- Two are needed per robot, 100,000 a year: one in front of a small display glass, one behind it.
- The front one keeps dust out of the space between display and lens and sticks the glass in place. The rear one cushions the glass against a circuit board. Both should press alike.
- Datum: middle of the display's lit area, which is 21.7 x 10.9.
- Cover glass: 26.7 wide, from 8.4 below to 7.5 above the datum.
- The pocket round it is 27.0 wide and ends 7.75 above the datum. The window in its floor is 22.6 x 12.
- Gap on each side of the glass when assembled: 0.35.
- Car interior, -20 to 70 °C, with road shake.

A soft seal that also holds the glass suggests adhesive foam, and a flat outline is cheapest cut with a steel-rule die. One shape serves both places, so the glass is pressed equally from front and back and a single die covers the whole quantity.

The foam is 0.5 mm thick and squeezed to 0.35 mm, a 30% squeeze. That closes the dust path and takes up small errors in the pocket's depth without loading the glass hard.

The outside is 26.6 x 15.0 mm, so it drops into the 27.0 mm pocket with 0.2 mm to the left and right. Above, it reaches 7.5 mm from the datum, level with the glass's top edge, and leaves 0.25 mm to the pocket's end. A steel-rule die holds about ±0.25 mm in foam; a frame 15.4 mm high would leave only 0.05 mm there, so some would catch and ruck up. The opening is 23 x 12.2 mm: slightly larger than the window in the floor, so the foam's edge stays out of sight, and 0.65 mm clear of the lit area all round. This leaves a band 1.8 mm wide at the sides and 1.4 mm above and below the opening, enough to handle and to stick. The corners are rounded to 0.8 mm.

CAD program (FreeCAD, mm):

```python
"""Dust frame. A second one is the cushion behind the glass, so that both are squeezed alike."""

import FreeCAD as App
import Part
from FreeCAD import Vector

FOAM_T = 0.5
FOAM_R = 0.8
DUST_FRAME, DUST_WINDOW = (26.6, 15), (23, 12.2)  # the height leaves 0.25 to the pocket's end, for the die's tolerance
size = DUST_FRAME
window = DUST_WINDOW
thickness = FOAM_T


def rounded_plate(width, height):
    plate = Part.makeBox(width, height, thickness, Vector(-width / 2, -height / 2, 0))
    corners = [e for e in plate.Edges if e.BoundBox.ZLength > thickness / 2]
    return plate.makeFillet(FOAM_R, corners)


piece = rounded_plate(*size).cut(rounded_plate(*window))

result = piece
Part.show(result)
```
